- One ring closes each end of a servo rotor. It stops the magnets from creeping out and gives metal to remove when the rotor is balanced.
- Shaft seat: steel, 28.03 ±0.0045 mm. At 135 °C the ring must still be tight; nothing else holds the rear one.
- Magnets: from 22 to 25.5 mm radius, on an iron sleeve 44 mm across. Their flux must not leak through the ring.
- Length available: 4 mm at each end.
- Stay inside 51 mm diameter; the stator is just outside.
- Balance: the shaft's keyway leaves about 21 g mm to correct, and 10 g mm may remain.
- 4,000 rpm. 16,000 rings a year.

Ordinary steel would short the magnets' ends, so the ring is austenitic stainless, pressed from powder and sintered. Such a plain shape needs only its bore ground.

Stainless grows more than the shaft: 28 × 5.5 × 10⁻⁶ × 115 K is nearly 0.018 mm at 135 °C. The bore is therefore held between 27.989 and 28.002 mm. Against the smallest shaft that is 0.0235 mm tight when cold, and some 0.006 mm is left when hot.

At 48 mm across, the ring covers the inner 2 mm of the magnets' ends, enough to stop them, and stays well inside the stator.

It fills the 4 mm of length. The keyway lies ahead of both rings, so correcting its 21 g mm takes about 36 g mm at the front ring and 15 at the rear one. At 19 mm radius that is 1.9 g and 0.8 g out of about 32 g each, so a few drilled holes are enough. Lead-ins of 0.5 mm at both ends of the bore let it go on either way round.

The part in build123d (millimetres):

```python
"""Balance ring. Non-magnetic end stop of the magnets, and the plane in which the rotor is drilled to balance."""

from build123d import *

CAST_FILLET, LEAST_FILLET = 1, 0.6
LEAD_IN = 0.5
SLEEVE_SEAT_D = 28
BALANCE_D, BALANCE_T = 48, 4


def corners_at(sketch, points):
    return [v for v in sketch.vertices() if any(abs(v.X - x) + abs(v.Y - y) < 0.01 for x, y in points)]


def half_section(points, rounded=(), radius=CAST_FILLET, eased=()):
    """A closed outline of (r, z) points, ready to revolve about z; eased corners get the least radius of a die."""
    with BuildSketch(Plane.XZ) as section:
        with BuildLine():
            Polyline(*points, close=True)
        make_face()
        if rounded:
            fillet(corners_at(section, [points[k] for k in rounded]), radius)
        if eased:
            fillet(corners_at(section, [points[k] for k in eased]), LEAST_FILLET)
    return section.sketch


def eased_bore(length):
    """The seat on the shaft, with a lead-in at each end."""
    r, z = SLEEVE_SEAT_D / 2, length / 2
    return half_section([(0, z), (r + LEAD_IN, z), (r, z - LEAD_IN), (r, LEAD_IN - z), (r + LEAD_IN, -z), (0, -z)])


with BuildPart() as balance:
    Cylinder(BALANCE_D / 2, BALANCE_T)
    revolve(eased_bore(BALANCE_T), Axis.Z, mode=Mode.SUBTRACT)

result = balance.part
```
